In a sanding robot's dust tower, an auger in a round-bottomed hopper pushes plaster dust out sideways. Needed is the hopper's closed end, which also carries the auger's gear motor. Datum: the tower's front face and the deck; y to the rear, z up.

- Auger axis: y = 126, z = 116.
- The motor sits outside the hopper. Its spigot is 40 mm in diameter and 6 mm long, with four M6 threads on a 70 mm circle, at 45 degrees.
- The auger, 1.9 kg and 348 mm long, hangs on the motor's shaft alone. Torque 10 N m, 20 peak.
- The hopper's 2 mm sheet is welded to the inner face: a trough of 65 mm outside radius round the axis, widening to y = 6 to 226 at the top.
- The part stands on a base at z = 8, behind a front plate at y = 3, and carries the bin's floor at z = 329. Under the part, the base is notched from the front plate back to y = 13.
- Fine dust must not leak out. 100 a year.

One plate can be wall, motor mount and post at once. It is a rectangle from y = 3 to 228 and z = 8 to 329, so it meets base, front plate and bin floor with straight edges that weld tight. Only the first 10 mm of the lower edge stay unwelded, over the base's notch; they lie outside the hopper, where no dust comes. At the top it stands at least 2 mm past the hopper's sheet, which leaves a ledge for the weld.

The thickness equals the motor's spigot, 6 mm. The spigot's end then lies flush with the inner face and leaves no pocket where plaster could cake. At that thickness the screws' load is small: 20 N m on a 35 mm radius gives 143 N each.

The motor's hole is 40.3 mm, so the spigot centres the auger and nearly closes the gap. Four 6.6 mm holes take its screws, which go in from inside the hopper. Bare metal wouldn't be dust-tight here: 0.15 mm stays open round the spigot, and the screw holes open into the hopper too. So the motor's face is bedded in sealant on the coated plate, in a closed ring outside the screw holes, and its screws are set in thread sealant. The plate is S235, laser-cut, and powder coated after welding.

The part in OpenSCAD (millimetres):

```openscad
// Hopper drive end. x runs from the tower's left side toward the dust outlet; the motor bears on the face at x = 110, bedded in sealant.

$fn = 96;

SHEET = 2;  // covers
CLEARANCE = 6.6;  // M6

TOWER_D = 258;
TOWER_R = 28;
TOWER_WALL = 3;
TOWER_PLATE = 6;
TOWER_FOOT = 8;
BIN_Z = 335;
AUGER_Y = 126;
AUGER_Z = 116;
HOPPER_X = 110;
AUGER_SHAFT_D = 20;
AUGER_MOTOR_PCD = 70;
AUGER_MOTOR_SCREWS = 4;  // set in thread sealant


module rect(u0, u1, v0, v1) {
    translate([u0, v0])
        square([u1 - u0, v1 - v0]);
}

module bolt_circle(pcd, count, start = 0) {
    for (k = [0 : count - 1])
        rotate(start + 360 * k / count)
            translate([pcd / 2, 0])
                children();
}

module hopper_end() {
    rect(TOWER_WALL, TOWER_D - TOWER_R - SHEET, TOWER_FOOT, BIN_Z - TOWER_PLATE);
}


// The profile is drawn in y and z, and extruded along x.
translate([HOPPER_X, 0, 0])
    rotate([90, 0, 90])
        linear_extrude(TOWER_PLATE)
            difference() {
                hopper_end();
                translate([AUGER_Y, AUGER_Z]) {
                    circle(d = AUGER_SHAFT_D + 20.3);
                    bolt_circle(AUGER_MOTOR_PCD, AUGER_MOTOR_SCREWS, start = 45)
                        circle(d = CLEARANCE);
                }
            }
```
